Our drone's 15 kg battery drops in from above between two beams, and something has to catch it and hold its power socket. That's this part.

Use the battery's axes: x across, y along the beams, z square to them. The beams' undersides are at z = -36, from x = 220 to 250 on each side, with M5 threads at x = ±235, y = 0 and 38. The battery's underside must rest at z = -75; it is 325 mm wide there. Guides above locate it.

The socket's body, 73.6 × 21.6 mm, comes up through the part at the origin and has to float by about 1 mm. Its flange, 120 × 30 mm, is screwed on from below at z = -86, at x = ±52. Worst case is a 2 g landing. It gets wet, and the battery's sides need air. 20,000 a year.

At 2 g the battery weighs 294 N. The tray hangs like a shallow trough: flanges under the beams, sides that drop 39 mm, and a floor 332 mm wide, which leaves the battery about 3 mm on each side.

It is moulded in PA6-GF30. The skin is 3.5 mm thick (4.3 mm in the sloping sides), and four ribs run the whole way across underneath, 14 mm deep with the skin. Two of them pass close beside the socket's opening, where the floor is weakest. With the load spread over the floor, the bending there is 147 N × 0.152 m = 22 N m, which gives about 53 MPa at the ribs' edges, thinned as they are by the draft. Damp glass-filled nylon bears roughly twice that.

The tray is only 88 mm long in y, so most of the battery stays open to the air. The opening is 76 × 24 mm, which gives the socket 1.2 mm to float on each side. Two 9 mm posts reach down to z = -86 for its screws. All ribs and posts draw downward, so the mould needs no slides.

The part in FreeCAD (millimetres):

```python
"""Battery tray. Hangs under the beams; origin as the battery's."""

import math
import FreeCAD as App
import Part
from FreeCAD import Vector

BEAM_IN = 220
BEAM_OUT = 250
BEAM_H = 72
BEAM_MIDDLE = (BEAM_IN + BEAM_OUT) / 2
DRAFT = 1
CLEAR = {3: 3.4, 4: 4.5, 5: 5.5, 6: 6.6, 8: 9, 10: 11}
PILOT = {2.9: 2.3, 3.5: 2.8, 4.2: 3.4, 4.8: 3.8}   # for thread-forming screws in plastics
UP = Vector(0, 0, 1)


def inset(z0, z1, draft=DRAFT):
    return abs(z1 - z0) * math.tan(math.radians(draft))


def bar(y0, y1, z0, z1, half, draft=DRAFT):
    """A bar along x, from -half to half, its sides narrowing from z0 toward z1."""
    t = inset(z0, z1, draft)
    points = [(y0, z0), (y1, z0), (y1 - t, z1), (y0 + t, z1), (y0, z0)]
    face = Part.Face(Part.makePolygon([Vector(-half, y, z) for y, z in points]))
    return face.extrude(Vector(2 * half, 0, 0))


def cross_bar(x0, x1, z0, z1, half, draft=DRAFT):
    """The same along y."""
    return bar(-x1, -x0, z0, z1, half, draft).rotated(Vector(0, 0, 0), UP, 90)


def peg(d, x, y, z0, z1, draft=DRAFT):
    """A round peg from z0 down to z1, narrowing toward z1."""
    return Part.makeCone(d / 2 - inset(z0, z1, draft), d / 2, z0 - z1, Vector(x, y, z1))


GUIDE_Y = -338
TRAY_SCREWS = [(BEAM_MIDDLE, -338), (BEAM_MIDDLE, -300)]
PACK_LOW = -75
TRAY_Y = (-34, 54)
SOCKET_X = 37
SOCKET_Y = 11
SOCKET_SEAT = PACK_LOW - 11
SOCKET_SCREWS = [(SOCKET_X + 15, 0), (-SOCKET_X - 15, 0)]


def socket_pocket(grow, r, draft):
    """The socket's outline with rounded corners, narrowing toward the seat."""
    x, y = SOCKET_X + grow, SOCKET_Y + grow
    long_part = bar(-y, y, PACK_LOW, SOCKET_SEAT, x - r, draft)
    parts = [cross_bar(-x, x, PACK_LOW, SOCKET_SEAT, y - r, draft)]
    low_r = r - inset(PACK_LOW, SOCKET_SEAT, draft)
    for i, (kx, ky) in enumerate([(1, 1), (-1, 1), (-1, -1), (1, -1)]):
        corner = Part.makeCone(low_r, r, PACK_LOW - SOCKET_SEAT, Vector(0, 0, 0), UP, 90)
        corner = corner.rotated(Vector(0, 0, 0), UP, 90 * i)
        parts.append(corner.translated(Vector(kx * (x - r), ky * (y - r), SOCKET_SEAT)))
    return long_part.multiFuse(parts).removeSplitter()


def tray_section(below):
    """All that lies above the tray's top face, taken lower by so much."""
    under = -BEAM_H / 2 - below
    side = [(under, 255), (under, 176 + below), (PACK_LOW - below, 166 + below)]
    points = [(0, 255), *side, *((z, -x) for z, x in reversed(side)), (0, -255), (0, 255)]
    face = Part.Face(Part.makePolygon([Vector(x, -60, z) for z, x in points]))
    return face.extrude(Vector(0, 120, 0))


under, (y0, y1) = -BEAM_H / 2, TRAY_Y

tray = bar(y0, y1, under, PACK_LOW - 14, 260)
tray = tray.common(cross_bar(-247, 247, under, PACK_LOW - 14, 60))
tray = tray.common(tray_section(14))

for a, b in ((y0 + 2.6, -20), (-17.5, 17.5), (20, y1 - 2.6)):
    tray = tray.cut(bar(a, b, PACK_LOW - 15, under, 250).cut(tray_section(3.5)))
tray = tray.cut(tray_section(0))

for x, y in TRAY_SCREWS:
    for k in (1, -1):
        tray = tray.cut(Part.makeCylinder(CLEAR[5] / 2, 4, Vector(k * x, y - GUIDE_Y, under - 4)))

tray = tray.multiFuse([peg(9, x, y, PACK_LOW - 3, SOCKET_SEAT) for x, y in SOCKET_SCREWS]).removeSplitter()
tray = tray.cut(socket_pocket(1, 2, 0.5))
for x, y in SOCKET_SCREWS:
    tray = tray.cut(peg(PILOT[4.2], x, y, PACK_LOW, SOCKET_SEAT, 0.5))

result = tray.removeSplitter()
Part.show(result)
```
